- Grips the mains cord inside a power tool's handle, so that a pull never reaches the wires.
- Cord: 7 mm, two cores, rubbery sheath, its axis in the handle's parting plane.
- On the far side the cord lies on a fixed rib 2 mm wide, whose top is 3 mm beyond that plane.
- Two plastic bosses, 7.5 mm across, end in the parting plane, 9 mm either side of the cord's axis. They take 3.5 mm tapping screws.
- Free height above the parting plane: 15 mm.
- Pull on the cord: 100 N, repeated. The tool is double insulated, so the clamp must not conduct.
- 30,000 a year.

Insulation rules out a metal strap, so the clamp is a small bridge moulded in PA6-GF30. Its foot is a plate 26 x 8 x 3 mm with two 3.8 mm holes over the bosses. When the screws are tight the plate sits on the bosses, so the squeeze on the cord is set by the shape and not by the fitter's hand.

The groove has a radius of 3.1 mm, centred on the parting plane. With the rib at 3 mm on the other side, the 7 mm cord is pressed to 6.1 mm. The narrow rib bends it slightly into the groove, which adds grip. Whether that holds 100 N has to be tested.

A groove this deep would cut right through the 3 mm plate, so a raised block 11 mm wide crosses it and leaves 3.5 mm of plastic over the cord. The groove is open below and leaves the mould without a slide.

The part in CadQuery (millimetres):

```python
"""Cord clamp."""

import cadquery as cq

CORD_D = 7
CLAMP_PITCH = 18

base = cq.Sketch().rect(8, CLAMP_PITCH + 8).vertices().fillet(3)
cord_groove = cq.Workplane("YZ").circle((CORD_D - 0.8) / 2).extrude(5, both=True)

clamp = (
    cq.Workplane("XY")
    .placeSketch(base)
    .extrude(3, taper=1)
    .union(cq.Workplane("XY", origin=(0, 0, 3)).rect(7.8, 11).extrude(3.6, taper=5))
    .cut(cord_groove)
    .copyWorkplane(cq.Workplane("XY"))
    .pushPoints([(0, -CLAMP_PITCH / 2), (0, CLAMP_PITCH / 2)])
    .circle(3.8 / 2)
    .cutBlind(3)
)

result = clamp
```
